An 88 kg battery slides sideways out of a robot's pod onto a lift table, and this piece, one at each end of the pod, is what it slides on and is held down to. From the inner face of the pod's back, the floor runs 347 mm to an upturned lip that stands 14 mm above it; floor and walls are 3 mm aluminium with 4 mm inside bends. The battery's 6 mm thick foot overhangs its body by 82 mm at each end and stops 7 mm from the pod's end wall, with holes for M8 screws 55 and 255 mm from the back and 29 mm from that wall. Jolts reach three times gravity, the floor gets wet, and we need 80 a year.

The lip sets the height. It stands 14 mm above the floor, so a 15 mm thick bar lets the battery pass over it with 1 mm to spare, level all the way.

The same 15 mm gives the hold-down screws their thread. An M8 × 20 screw through the 6 mm foot engages 14 mm, which suits aluminium and avoids loose nuts under the battery.

The bar is 80 mm wide and lies against the end wall, so the foot rests on it over 73 mm while the battery's body stays clear. At three times gravity each bar carries 1.3 kN, spread along the foot. Its length is 335 mm, which leaves 6 mm at each end and clears the floor's 4 mm bends.

I saw it from 5052-H32 flat bar and tap two M8 holes right through, in a jig. Being aluminium, it welds to the floor and end wall and stiffens both. It is powder coated with the pod.

The part in CadQuery (millimetres):

```python
"""Pod runner. The battery slides in and out on two of these, level with a lift table, and is screwed down on them.
Drawn about the bar's middle: x runs from the pod's back toward the lip, y toward the end wall. At the pod's other end the same bar lies turned over."""

import cadquery as cq

skin = 2
pod_x = 1095
pod_half = 472
pod_back = 740
pod_sheet = 3
pod_runner = (335, 80, 15)
battery_size = (310, 760, 240)
battery_screws = (200, 880)
battery_x = pod_back + pod_sheet + battery_size[0] / 2


def pair(dx, x=0, y=0):
    return [(x - dx / 2, y), (x + dx / 2, y)]


pod_in = pod_half - pod_sheet
runner_x = (pod_x - skin + pod_back) / 2
runner_y = pod_in - pod_runner[1] / 2

runner = (
    cq.Workplane("XY")
    .box(*pod_runner)
    .faces(">Z")
    .workplane(origin=(0, 0, 0))
    .pushPoints(pair(battery_screws[0], battery_x - runner_x, battery_screws[1] / 2 - runner_y))
    .hole(8)
)

result = runner
```
